Four boosters surround a toy rocket, and each ends in a finned engine skirt: 400,000 skirts a year. The booster is a tube 8 mm across with a flat lower face. Its 5.8 mm bore narrows upward by 0.6 degrees a side and is 55 mm deep. The skirt is pushed in from below by a child and must stay when the rocket is handled. The two next boosters stand 17.6 and 18.2 mm away, at right angles to each other, with the same skirt, so nothing may reach more than 8.8 mm from the axis. Midway between those two directions the round wall of the rocket's core comes within 6.7 mm of the axis. The core's engines come within 4.6 mm, but begin only 10.2 mm below the booster's face. The stand's top lies 20.5 mm below the booster's face. It carries no load but handling, indoors.

A long plug in the booster's bore holds the skirt straight. It is 7 mm long and its core is 0.1 mm under the bore, with four ribs that crush to fit; about 11 N should push it home.

Below the joint the body is 8.3 mm high and widens from 7.6 to 8.4 mm. Four fins reach 7.4 mm from the axis, which leaves 2.8 mm between fins of neighbouring boosters. They must point at the neighbours, since a fin turned towards the core would hit it; the round plug does not enforce this, so the child has to set it. The fins run 1.2 mm lower than the body, so the nozzle's mouth sits up between them.

The nozzle is hollow, and its bore carries on up into the plug. That gives the look of an engine and keeps the plug's wall near 1.2 mm instead of a solid 5.7 mm that would sink.

Everything lies along the axis or tapers with it. The ABS moulding opens that way and parts under the fins.

The model, in CadQuery:

```python
"""Booster skirt. From the booster's lower face."""

import math
import cadquery as cq

WALL = 1.2
DRAFT = 1.0  # degrees
PEG_DRAFT = 0.6  # degrees, on pegs, and on sockets that are deeper than 3
CLEAR = 0.1  # a peg's tapered core is this much thinner than its socket, so that within the moulds' scatter only its ribs grip
CRUSH, RIB = 0.1, 0.3  # crush ribs stand this much over their bore, and four take about 11 N to push home; half their width at the root
GAP = 0.1  # between faces that pass each other
LEAD = 0.3  # lead-in chamfers
BOOSTER_R = 4
BOOSTER_BORE = 5.8
SKIRT_H, SKIRT_FIN_R, SKIRT_FIN_DROP, SKIRT_GRIP = 8.3, 7.4, 9.5, 7


def both_sides(half):
    """Corners for u > 0, and their mirror images."""
    return [*half, *((-u, v) for u, v in reversed(half))]


def turn(profile):
    """Revolves corners (radius, height) about the Z axis."""
    return cq.Workplane("XZ").polyline(profile).close().revolve(360, (0, 0, 0), (0, 1, 0))


def narrowing(length, draft):
    return length * math.tan(math.radians(draft))


def ribs(d, length, draft=0, count=4, sunk=0):
    """V-ribs on what is pressed for good into a bore of d. They ramp down toward its tip, and are crushed to whatever size the bore has."""
    crest, ramp = (d + CRUSH) / 2, min(0.6, length / 3)
    stations = [
        (-sunk, crest + narrowing(sunk, draft)),
        (length - ramp, crest - narrowing(length - ramp, draft)),
        (length, crest - narrowing(length, draft) - CRUSH),
    ]
    sections = [
        cq.Wire.makePolygon([cq.Vector(r - RIB, -RIB, z), cq.Vector(r, 0, z), cq.Vector(r - RIB, RIB, z)], close=True)
        for z, r in stations
    ]
    rib = cq.Workplane(obj=cq.Solid.makeLoft(sections, True))
    return [rib.rotate((0, 0, 0), (0, 0, 1), 360 * k / count) for k in range(count)]


def stub(d, length, draft=0, sunk=0.3):
    """A pin with a lead-in; its root is sunk into what it stands on."""
    tip, lead = d / 2 - narrowing(length - LEAD, draft), min(LEAD, d / 8)
    return turn([(0, -sunk), (d / 2 + narrowing(sunk, draft), -sunk), (tip, length - LEAD), (tip - lead, length), (0, length)])


def peg(d, length, draft=0, sunk=0.3, count=4):
    """A ribbed peg that is pressed into a socket of diameter d."""
    body = stub(d - CLEAR, length, PEG_DRAFT, sunk)
    for rib in ribs(d, length - LEAD - GAP, draft, count, min(sunk, 0.3)):
        body = body.union(rib)
    return body


skirt = turn([
    (0, -SKIRT_FIN_DROP),
    (0, 0),
    (BOOSTER_R - 0.2, 0),
    (BOOSTER_R - 0.1, -5.4),
    (BOOSTER_R + 0.15, -5.6),
    (BOOSTER_R + 0.2, -SKIRT_FIN_DROP),
])

fins = (
    cq.Workplane("XZ")
    .workplane(offset=-1)
    .polyline(both_sides([(SKIRT_FIN_R, -SKIRT_FIN_DROP), (SKIRT_FIN_R - 0.1, -5.7), (BOOSTER_R - 0.3, -0.2)]))
    .close()
    .extrude(2)
    .edges("|Y")
    .edges(">>Z[1]")
    .fillet(0.5)
    .intersect(cq.Workplane("XY", origin=(0, 0, -SKIRT_FIN_DROP)).rect(18, 1.5).extrude(10, taper=DRAFT))
)
for angle in (0, 90):
    skirt = skirt.union(fins.rotate((0, 0, 0), (0, 0, 1), angle))

skirt = skirt.cut(
    cq.Workplane("XY", origin=(0, 0, -SKIRT_FIN_DROP)).circle(BOOSTER_R + 0.6).extrude(SKIRT_FIN_DROP - SKIRT_H)
)
skirt = skirt.union(peg(BOOSTER_BORE, SKIRT_GRIP, PEG_DRAFT))
skirt = skirt.cut(turn([
    (0, -SKIRT_H),
    (3.1, -SKIRT_H),
    (2.6, -1.4),
    (1.7, -0.6),
    (1.55, SKIRT_GRIP - WALL),
    (0, SKIRT_GRIP - WALL),
]))

result = skirt
```
